Both forearms of an animatronic dinosaur hang on one cross shaft, 25 mm in diameter, and this part turns that shaft through 13° each way from a push rod. The rod's M12 bolt sits 120 mm from the shaft's axis, straight above it in mid-swing; the rod's end is 16 mm wide, its middle plane is 82 mm from the figure's centre plane, and a spacer 14 mm long and 22 mm in diameter stands on its outer side. At the motor's peak the rod pushes or pulls with 930 N, outdoors under a skin that sheds rain, and 30 are needed a year.

A flat lever is enough, because the rod moves in one plane. I laser-cut it from 6 mm S235 and weld it to the shaft, which saves a key and a clamp. The bore is 25.4 mm, so the plate slides on before welding.

The arm tapers from 38 mm at the shaft to 32 mm at the bolt. At the edge of the 48 mm hub the rod bends it with 930 N x 96 mm = 89 N m, which is 66 MPa in a section 37 mm wide. The rod also runs 25 mm beside the plate's middle and twists it, with about 59 MPa of shear. Together that makes some 120 MPa, half of yield. The bolt hole is 12.5 mm, and the rounded end around it is 33 mm across, so the 22 mm spacer seats fully on the plate.

The part in CadQuery (millimetres):

```python
"""Arm rocker, lying flat: the origin is on the shaft's axis, z runs along the shaft, and y points up in mid-swing."""

import cadquery as cq

PLATE_T = 6
CLEARANCE = {3: 3.4, 4: 4.5, 5: 5.5, 6: 6.6, 8: 9, 10: 11, 12: 12.5, 14: 15, 16: 18}
WELD_PLAY = 0.4  # a shaft in the cut hole that it is welded into
UCFL204_BORE = 20
SHOULDER = 5
ROD_D = 12
ARM_DRIVE_PIN = (0, 120)
PIN_HOLE = CLEARANCE[ROD_D]
ARM_SHAFT_D = UCFL204_BORE + SHOULDER

thick = PLATE_T
hub = 24
bore = ARM_SHAFT_D + WELD_PLAY
root, tip = 19, 16
x, y = ARM_DRIVE_PIN

arm = cq.Workplane("XY").polyline([(root, 0), (tip, y), (-tip, y), (-root, 0)]).close().extrude(thick)
end = cq.Workplane("XY").moveTo(x, y).circle(tip + 0.5).extrude(thick)

result = (
    cq.Workplane("XY")
    .circle(hub)
    .extrude(thick)
    .union(arm)
    .union(end)
    .moveTo(0, 0)
    .circle(bore / 2)
    .moveTo(x, y)
    .circle(PIN_HOLE / 2)
    .cutBlind(thick)
)
```
